This is the front cover of a robot's hourglass torso, and it bears only its own weight and knocks. Heights are from the floor, x from the middle and y rearward from the base's axis. It meets the rear shell at y 55, where the half width is 195 mm at the foot, 92 mm at 810 and 181 mm at 1160; the base's top is at 280 and the shoulder top at 1240. Equipment inside, 45 mm wide about the middle, reaches forward to y −60 between 690 and 790. An 82 mm arm leaves each side at height 1155, heading 22.5° forward, and the cover must come off forward past it. An 82 mm neck stands at y 20, on a collar of 65 mm radius with a point at y −78. Four microphones, 36 mm apart, sit at 1120 and a 22 mm panel button at 1051. Rails and mounts are glued inside. Yearly need: 100.

A cover some 950 mm tall, needed 100 times a year, does not repay an injection mould. I vacuum-form it from ABS sheet, rout the openings and paint it.

It is formed over a male tool, because rails and mounts are glued inside and that face must be true. Every section is widest at the seam and narrows forward by more than 5° a side, and the top falls forward by 15°, so it lifts off the tool. The wall is nominally 3 mm. At the waist the inside clears the equipment by about 10 mm in the middle and 8 mm at its edges, where the facets fall away.

The arm openings are notches 85 mm high that run out to the seam, so the shell slides forward off the arms. The neckline has a radius of 61 mm and hides the collar's edge by 4 mm. The button hole is 22.8 mm, because it is routed level through a wall that leans about 6°.

CAD program (CadQuery, mm):

```python
"""Front shell. The chest's two black stripes are paint on its facets, and are left off."""

import math
import cadquery as cq

ARM_FOOT_AT = (46, 37, 1155)
SEAM_GAP = 0.25
TORSO_SEAM_Y, TORSO_FOOT_Z, TORSO_TOP_Z, TORSO_WALL = 55, 286, 1240, 3
TORSO_FRONT = [
    (260, 202, 186, 1, 110, 123, 3, 183, 159, 0.8),
    (365, 171, 168, 2, 88, 101, 3, 153, 143, 0.8),
    (495, 130, 149, 2, 58, 71, 3, 116, 127, 0.8),
    (620, 106, 136, 2, 35, 48, 3, 94, 116, 0.8),
    (730, 96, 129, 1, 21, 33, 3, 85, 111, 0.8),
    (810, 92, 128, 1, 20, 32, 5, 81, 109, 0.8),
    (885, 94, 132, 1, 28, 39, 6, 81, 112, 0.8),
    (945, 104, 137, 1, 34, 46, 7, 86, 116, 0.8),
    (1000, 121, 143, 1, 40, 55, 8, 94, 120, 0.7),
    (1055, 146, 149, 1, 49, 68, 10, 104, 124, 0.55),
    (1103, 168, 153, 3, 60, 83, 11, 113, 127, 0.4),
    (1160, 181, 155, 7, 75, 81, 3, 122, 131, 0.3),
    (1200, 175, 155, 13, 95, 101, 4, 116, 126, 0.3),
    (1260, 155, 152, 13, 85, 91, 4, 99, 122, 0.3),
]
CHEST_SLOPE = 15  # the top falls forward from the seam
TORSO_EDGE_R = 6
ARM_PORT, ARM_PORT_EDGE = 85, (136, 131, 138)  # x of the notch at its foot, middle and top
NECKLINE_R, NECKLINE_TIP = 61, (-74, 14)  # the V of the neckline: y and radius of its tip
BUTTON_HOLE = 22.4
POWER_BUTTON_Z = 1051
MICROPHONE_Z = 1120
MICROPHONE_PITCH = 36
MICROPHONE_HOLE = 5
NECK_Y = 20


def between_rows(rows, count):
    """Rows at even steps on curves that pass through the given ones and never overshoot."""
    steps = [math.hypot(b[0] - a[0], b[1] - a[1]) for a, b in zip(rows, rows[1:])]
    rates = [[(v - u) / h for u, v in zip(a, b)] for a, b, h in zip(rows, rows[1:], steps)]
    slopes = [rates[0], *([2 * p * q / (p + q) if p * q > 0 else 0 for p, q in zip(a, b)] for a, b in zip(rates, rates[1:])), rates[-1]]
    out = []
    for i in range(count):
        s, k = i * sum(steps) / (count - 1), 0
        while k < len(steps) - 1 and s > steps[k]:
            s, k = s - steps[k], k + 1
        t, h = s / steps[k], steps[k]
        weights = ((1 + 2 * t) * (1 - t) ** 2, t * t * (3 - 2 * t), t * (1 - t) ** 2 * h, t * t * (t - 1) * h)
        out.append([sum(w * v for w, v in zip(weights, column)) for column in zip(rows[k], rows[k + 1], slopes[k], slopes[k + 1])])
    return out


def polar(radius, angle):
    return (radius * math.cos(math.radians(angle)), radius * math.sin(math.radians(angle)))


def torso_polygon(width, depth, crown, panel, facet, drop, corner_x, corner_depth, share, crease=3):
    """Control points of half a section, from the middle panel to the seam, as (x, depth)."""
    inner, outer = cq.Vector(panel, depth - crown), cq.Vector(facet, depth - crown - drop)
    middle, corner, seam = cq.Vector(panel / 3, depth), cq.Vector(corner_x, corner_depth), cq.Vector(width, 0)
    step = min(crease, (outer - inner).Length / 3)
    toward = lambda a, b, length: a + (b - a).normalized() * length
    return [middle, toward(inner, middle, crease), inner, toward(inner, outer, step), toward(outer, inner, step), outer,
            toward(outer, corner, crease), corner, corner + (seam - corner) * share, seam]


def torso_sections(inset):
    """Control points of the front half's sections, lying inset under the skin."""
    rows = between_rows(TORSO_FRONT, 51)
    grid = [[p + cq.Vector(0, 0, row[0]) for p in torso_polygon(*row[1:])] for row in rows]
    sections = []
    for k, points in enumerate(grid):
        chain = [cq.Vector(-points[0].x, points[0].y, points[0].z), *points, points[-1] * 2 - points[-2]]
        moved = []
        for i, (a, b, c) in enumerate(zip(chain, chain[1:], chain[2:])):
            first, second = (cq.Vector(0, 0, 1).cross(edge).normalized() for edge in (b - a, c - b))
            normal = (first + second).normalized()
            rise = grid[min(k + 1, len(grid) - 1)][i] - grid[max(k - 1, 0)][i]
            moved.append(b - normal * (inset * math.hypot(1, rise.dot(normal) / rise.z) / normal.dot(first)))
        flank = moved[-1] - moved[-2]
        moved[-1] = moved[-1] + flank * ((-4 - inset - moved[-1].y) / flank.y)  # runs on past the seam
        half = [(p.x, TORSO_SEAM_Y - p.y, p.z) for p in moved]
        sections.append([(-x, y, z) for x, y, z in reversed(half)] + half)
    return sections


def smooth_spans(points):
    """The spans of the cubic spline that has these control points."""
    p = [cq.Vector(point) for point in points]
    handles = [(p[1], (p[1] + p[2]) * 0.5), *(((a * 2 + b) * (1 / 3), (a + b * 2) * (1 / 3)) for a, b in zip(p[2:-3], p[3:-2])), ((p[-3] + p[-2]) * 0.5, p[-2])]
    ends = [p[0], *((a[1] + b[0]) * 0.5 for a, b in zip(handles, handles[1:])), p[-1]]
    return [cq.Edge.makeBezier([start, *pair, end]) for start, pair, end in zip(ends, handles, ends[1:])]


def torso_roof(inset):
    """All that lies above the sloping top."""
    slope = math.tan(math.radians(CHEST_SLOPE))
    rim = [(TORSO_SEAM_Y - depth, TORSO_TOP_Z - depth * slope - inset * math.hypot(1, slope)) for depth in (-20, 200)]
    posts = [(y, TORSO_TOP_Z + 100) for y, _ in reversed(rim)]
    return cq.Workplane("YZ", origin=(-200, 0, 0)).polyline(rim + posts).close().extrude(400)


def torso_body(inset=0):
    """The torso's front half as a solid, inset under the skin; it runs a little past the seam and the foot."""
    wires = [
        cq.Wire.assembleEdges([*smooth_spans(points), cq.Edge.makeLine(cq.Vector(points[-1]), cq.Vector(points[0]))])
        for points in torso_sections(inset)
    ]
    half = cq.Workplane(obj=cq.Solid.makeLoft(wires)).cut(torso_roof(inset))
    return half.faces(">Z").edges().sort(lambda edge: edge.Length())[:-1].fillet(TORSO_EDGE_R - inset)


def torso_side():
    """All that lies in front of the seam and above the torso's foot."""
    return cq.Workplane(origin=(-250, TORSO_SEAM_Y - 250, TORSO_FOOT_Z)).box(
        500, 250 - SEAM_GAP, TORSO_TOP_Z + 50 - TORSO_FOOT_Z, centered=False
    )


def arm_port():
    """The front shell's notch round the left arm."""
    (low, inner, high), z = ARM_PORT_EDGE, ARM_FOOT_AT[2]
    corners = [(200, -ARM_PORT / 2), (low, -ARM_PORT / 2), (inner, -28), (inner + 2, 28), (high, ARM_PORT / 2), (200, ARM_PORT / 2)]
    return (
        cq.Workplane("XZ", origin=(0, 80, z))
        .polyline(corners)
        .close()
        .extrude(160)
        .edges("|Y")
        .fillet(11)
    )


def neckline():
    """The opening round the neck: a circle drawn out to a V."""
    tip_y, tip_r = NECKLINE_TIP[0] + NECKLINE_TIP[1], NECKLINE_TIP[1]
    shoulder_x, shoulder_y = polar(NECKLINE_R, -38)
    shoulder_y += NECK_Y
    tip_x, tip_end_y = polar(tip_r, -35)
    tip_end_y += tip_y
    return (
        cq.Workplane(origin=(0, 0, TORSO_TOP_Z + 10))
        .moveTo(shoulder_x, shoulder_y)
        .threePointArc((0, NECK_Y + NECKLINE_R), (-shoulder_x, shoulder_y))
        .sagittaArc((-tip_x, tip_end_y), 2)
        .threePointArc((0, NECKLINE_TIP[0]), (tip_x, tip_end_y))
        .sagittaArc((shoulder_x, shoulder_y), 2)
        .close()
        .extrude(-60)
    )


shell = torso_body().intersect(torso_side()).cut(torso_body(TORSO_WALL)).cut(neckline())

port = arm_port()
shell = shell.cut(port).cut(port.mirror("YZ"))

microphones = (
    cq.Workplane("XZ", origin=(0, -80, MICROPHONE_Z))
    .rarray(MICROPHONE_PITCH, 1, 4, 1)
    .circle(MICROPHONE_HOLE / 2)
    .extrude(30)
)
power_button = cq.Workplane("XZ", origin=(0, -80, POWER_BUTTON_Z)).circle((BUTTON_HOLE + 0.4) / 2).extrude(30)

result = shell.cut(microphones).cut(power_button)
```
